- Hinge pin for a hand-locked cam arm on a hose coupling; 100,000 a year, two in each coupling.
- It passes through two ears of glass-filled nylon, each 8 mm thick and 12 mm apart. Their outer faces are 28 mm apart, and nothing may stand out beyond them.
- The ears' holes are 6.3 mm, opened to 6.7 mm at the outer faces.
- Between the ears the arm is 11.4 mm wide, with a 6.5 mm hole, and must turn freely through 129°.
- The arm loads the pin across its axis with 1850 N, for as long as the hose is connected.
- It must not work loose under vibration, and is fitted from one side.
- Outdoors, wet with water and liquid fertiliser.

A plain pin held by its own knurl needs no head or clip outside the ears. The knurl is 6.7 mm across, so it bites 0.2 mm a side into one 6.3 mm hole. At 7.5 mm long it ends inside the 8 mm ear and never touches the arm. A 1 mm ramp leads it in.

The 6.35 mm shank is a light press in the ears and leaves the arm 0.15 mm of play. Bending governs its strength: 925 N × 7.15 mm on a section modulus of 25.1 mm³ gives about 260 MPa at most. That is above the yield of soft 316, so the pin is cut from drawn wire, which is harder and also stands the fertiliser.

One blow squares the ends and forms the 0.4 mm lead chamfer, and rolling raises the 20 teeth. The length is 27.5 mm: with the knurled end flush, the plain end sits 0.5 mm inside its ear.

The part in FreeCAD (millimetres):

```python
"""Pivot pin."""

from math import cos, radians, sin
import FreeCAD as App
import Part
from FreeCAD import Vector

PIN_HOLE_D = 6.3
PIN_D, PIN_L, PIN_LEAD = 6.35, 27.5, 0.4
KNURL_D, KNURL_ROOT_D, KNURL_L, KNURL_LEAD, KNURL_TEETH = 6.7, 6, 7.5, 1, 20


def toward(angle):
    """A unit step in a sketch, turned clockwise from straight down."""
    return Vector(-sin(radians(angle)), -cos(radians(angle)), 0)


pin = Part.makeCylinder(PIN_D / 2, PIN_L - KNURL_L)
pin = pin.makeChamfer(PIN_LEAD, [e for e in pin.Edges if e.CenterOfMass.z < PIN_LEAD])

points = [toward(n * 180 / KNURL_TEETH) * ((KNURL_D, KNURL_ROOT_D)[n % 2] / 2) for n in range(2 * KNURL_TEETH)]
knurl = Part.Face(Part.makePolygon(points + points[:1])).extrude(Vector(0, 0, KNURL_L))

points = [Vector(PIN_HOLE_D / 2, 0, 0), Vector(PIN_D, 0, 0), Vector(KNURL_D / 2, 0, KNURL_LEAD)]
knurl_lead = Part.Face(Part.makePolygon(points + points[:1])).revolve(Vector(0, 0, 0), Vector(0, 0, 1), 360)
# Turn the seam into a groove, so that it splits no tooth
knurl_lead = knurl_lead.rotated(Vector(0, 0, 0), Vector(0, 0, 1), 180 / KNURL_TEETH)

result = pin.fuse(knurl.cut(knurl_lead).translated(Vector(0, 0, PIN_L - KNURL_L)))
Part.show(result)
```
